- Motor pulley of a belt drive in an actuator, made 300 times a year.
- Datum: the shoulder on the motor's shaft. From there the shaft is 8 mm across and 24.5 mm long, with a 2 x 2 x 14 mm key centred at 15 mm.
- The belt is T5, 15 mm wide, centred at 15 mm. It drives a 42-tooth pulley at a reduction of 3.5.
- Two separate guide flanges, 15.2 mm bore and 1.5 mm thick, are pressed on, one each side of the belt.
- The motor's mounting plate has its rear face at 2.5 mm, with an opening 40 mm wide. The housing's floor is at 25.5 mm. With the housing off, tools reach in from the side behind the plate.
- Torque: 0.29 N m rated, 0.58 N m peak, reversing.
- Dry, enclosed, with vibration.

Forty-two teeth at 3.5 to 1 leave 12 teeth here, 18.3 mm across the tips. The pulley is sawn from aluminium toothed bar, turned and reamed, and the keyway is broached.

The toothed part is 16 mm wide for the 15 mm belt. The flange seats are turned to 15.24 mm, just under the tooth floor at 15.46 mm, so they come out as full rounds without tooth marks. They give the flanges a press fit.

A 15 mm hub fills the rest of the shaft up to the shoulder. Its M3 set screw sits 3.7 mm from the shoulder, where a key reaches it behind the plate.

The wall between keyway and tooth floor is 2.7 mm. At peak the key's flank carries 0.58 N m / 4.4 mm = 132 N on 9.6 mm², about 14 MPa.

CAD program (build123d, mm):

```python
"""Small pulley. z = 0 is the toothed part's face away from the motor; z runs toward the motor, and the shaft's shoulder is at z = 23."""

import math
from build123d import *

EDGE = 0.5
PRESS = 0.04
BELT_PITCH = 5
BELT_CORD = 0.42
PULLEY_GAP = (3.1, 1.9, 1.4)  # mouth width, floor width, depth
SMALL_TEETH, LARGE_TEETH = 12, 42
SMALL_D, LARGE_D = (BELT_PITCH * teeth / math.pi - 2 * BELT_CORD for teeth in (SMALL_TEETH, LARGE_TEETH))
PULLEY_W = 16
SMALL_BORE = 8
HUB_D = 15
HUB_L = 7
RIM_BORE = 15.2
RIM_T = 1.5
SMALL_KEY_W = 2
SMALL_KEYWAY_TO = 5
SMALL_SET_AT = PULLEY_W + 3.3
SMALL_PULLEY = ([(RIM_BORE + PRESS, -RIM_T, 0.3), (RIM_BORE + PRESS, 0), (SMALL_D, 0), (SMALL_D, PULLEY_W), (RIM_BORE + PRESS, PULLEY_W),
                 (RIM_BORE + PRESS, PULLEY_W + RIM_T + 0.5), (HUB_D, PULLEY_W + RIM_T + 1), (HUB_D, PULLEY_W + HUB_L, EDGE)],
                [(SMALL_BORE, -RIM_T, 0.3), (SMALL_BORE, PULLEY_W + HUB_L, 0.3)])


def chamfered(points):
    """A closed outline of (diameter, z, chamfer) as plain (radius, z) corners."""
    corners, out = [Vector(p[0] / 2, p[1]) for p in points], []
    for k, (here, point) in enumerate(zip(corners, points)):
        neighbours = (corners[k - 1], corners[(k + 1) % len(points)])
        out += [here + (other - here).normalized() * point[2] for other in neighbours] if any(point[2:]) else [here]
    return [(p.X, p.Y) for p in out]


def half_section(outside, inside):
    inside = inside or [(0, outside[0][1]), (0, outside[-1][1])]
    with BuildSketch(Plane.XZ) as section:
        Polygon(*chamfered(outside + inside[::-1]), align=None)
    return section.sketch


def sink(places, way, outline):
    """Cuts a hole of that outline, (diameter, depth), at each place of the piece being built."""
    for place in places:
        plane = Plane(place, z_dir=way)
        revolve(plane.location * half_section(outline, [(0, 0)] + [(0, outline[-1][1])] * bool(outline[-1][0])), Axis(place, way), mode=Mode.SUBTRACT)


def gap_corners(outside):
    """One tooth gap of a T5 pulley, on the x axis, from rim to rim."""
    mouth, floor, depth = PULLEY_GAP
    rim = math.sqrt(outside ** 2 - mouth ** 2) / 2
    return [(rim, -mouth / 2), (outside / 2 - depth, -floor / 2), (outside / 2 - depth, floor / 2), (rim, mouth / 2)]


def tooth_gaps(teeth, outside):
    with BuildSketch() as gaps:
        with PolarLocations(0, teeth, 90):
            Polygon((outside, 0), *gap_corners(outside)[::-1], align=None)
    return gaps.sketch


UP = (0, 0, 1)

with BuildPart() as pulley:
    revolve(half_section(*SMALL_PULLEY), Axis.Z)
    extrude(tooth_gaps(SMALL_TEETH, SMALL_D), PULLEY_W, dir=UP, mode=Mode.SUBTRACT)
    with Locations((0, 0, -RIM_T)):
        Box(SMALL_KEYWAY_TO, SMALL_KEY_W, RIM_T + PULLEY_W + HUB_L, align=(Align.MIN, Align.CENTER, Align.MIN), mode=Mode.SUBTRACT)
    sink([(0, -HUB_D / 2, SMALL_SET_AT)], (0, 1, 0), [(3, 0), (3, HUB_D / 2)])

result = pulley.part
```
